Requirements for the moving plate of a spring-applied holding brake in a servo motor:
- Springs push it against a friction ring, 40 to 49 mm across; a coil pulls it back by 0.10 to 0.22 mm.
- The magnet has an inner pole from 18 to 32 mm across, and an outer one from 48 to 62. To lift the plate, about 0.4 mWb must cross from one to the other.
- Three posts, 5 mm across, stand on a 55 mm circle at 60°, 180° and 300°. The plate slides along them, and they stop it from turning: 1.6 N m.
- Six springs of 30 N bear on it, on the same circle, 20° to each side of the posts.
- Wires pass at 120° and 240°, from 27.5 mm off the axis outward.
- The housing is 65 mm across inside.
- The motor's shaft, 16 mm across, turns in the middle of the plate.
- It must not rust onto the friction ring during months at rest.
- 10,000 a year.

The plate is part of the magnetic circuit, so it has to be soft steel, and thick enough. All the flux crosses a ring at the inner pole's edge, 32 mm across. At 3.8 mm thick that is π × 32 × 3.8 = 382 mm², so 0.4 mWb gives 1.05 T, which mild steel carries easily.

I blank it from 4 mm S235 strip and grind both faces flat, since the whole stroke is only a tenth or two. Nickel plating keeps it from rusting to the lining.

The outline is 62 mm across, to cover the outer pole, with an 18 mm bore to match the inner one. Three flats, 26.5 mm from the axis, let the wires by. Only two are needed, but with three the plate fits in any of three positions.

Slots 5.3 mm wide, open to the rim, run on the posts with 0.3 mm of play. Each takes 1.6 / 0.0275 / 3 = 19 N. The corners at the rim are rounded to 2 mm.

The model, in build123d:

```python
"""Armature."""

import math
from build123d import *

PAD_R = 2
MOTOR_TURN, SENSOR_TURN = 120, 240
WAYS = (0, MOTOR_TURN, SENSOR_TURN)  # a flat at each; wires pass the plate at the last two
BRAKE_D = 62
BRAKE_FLAT = 26.5
BRAKE_PCD = 55
ARMATURE_T = 3.8
ARMATURE_BORE = 18
SPACER_D = 5
SPACER_PLAY = 0.3
SPACER_TURN = 60


def on_circle(sketch, d):
    """The corners of a sketch that lie on a circle about its origin."""
    return sketch.vertices().filter_by(lambda v: abs(math.hypot(v.X, v.Y) - d / 2) < 1e-4)


def armature_outline():
    with BuildSketch() as outline:
        Circle(BRAKE_D / 2)
        with PolarLocations(BRAKE_FLAT, len(WAYS)):
            Rectangle(BRAKE_D, BRAKE_D, align=(Align.MIN, Align.CENTER), mode=Mode.SUBTRACT)
        with PolarLocations((BRAKE_PCD + SPACER_D) / 2, 3, SPACER_TURN):  # it slides on the spacers
            SlotCenterToCenter(SPACER_D, SPACER_D + SPACER_PLAY, mode=Mode.SUBTRACT)
        fillet(on_circle(outline, BRAKE_D), PAD_R)
    return outline.sketch


with BuildPart() as armature:
    extrude(armature_outline(), ARMATURE_T)
    Hole(ARMATURE_BORE / 2)

result = armature.part
```
